- Keeps water and cement slurry off six brake release buttons on a robot, which people press through it with a finger.
- It lies against the back of a steel guard plate, over a slot of 18 × 104 mm.
- The buttons stand in a row at 17 mm pitch. Their tips end 1.46 mm behind the plate.
- A circuit board hangs from the plate on four posts of 4.2 mm, at 29 × 68 mm round the slot's centre.
- The recess behind the plate is 44 × 132 mm.
- No button may be held down by the seal itself.
- Hosed down daily, with some oil about. 400 a year.

A flat sheet does the job, since a finger needs to push it in only a little. NBR, 1 mm thick, bends easily and stands oil. It leaves 0.46 mm to the button tips, so no button is pressed at rest.

The sheet is 40 × 126 mm. That overlaps the slot by 11 mm all round, which gives the adhesive a broad band on the plate, and it still drops into the recess with 2 to 3 mm to spare at each edge. The corners have a radius of 6 mm, so they are less likely to peel.

Four 4.2 mm holes fit closely round the posts. They lie outside the slot, where the sheet is stuck down, so water from the front doesn't reach them. The outline and holes are laser-cut from sheet. Moulded domes would give a better feel, but would need a tool for a part that is rarely pressed.

CAD program (CadQuery, mm):

```python
"""Button membrane."""

import cadquery as cq

RUBBER = 1
MEMBRANE = (40, 126, 6)


def grid(u, v, centre=(0, 0)):
    return [(centre[0] + a * u / 2, centre[1] + b * v / 2) for a, b in ((1, 1), (-1, 1), (-1, -1), (1, -1))]


BRAKE_BOARD_HOLES = grid(29, 68)

width, height, radius = MEMBRANE

result = (
    cq.Workplane("XY")
    .rect(width, height)
    .extrude(RUBBER)
    .edges("|Z")
    .fillet(radius)
    .faces(">Z")
    .workplane(origin=(0, 0, RUBBER))
    .pushPoints(BRAKE_BOARD_HOLES)
    .hole(4.2)
)
```
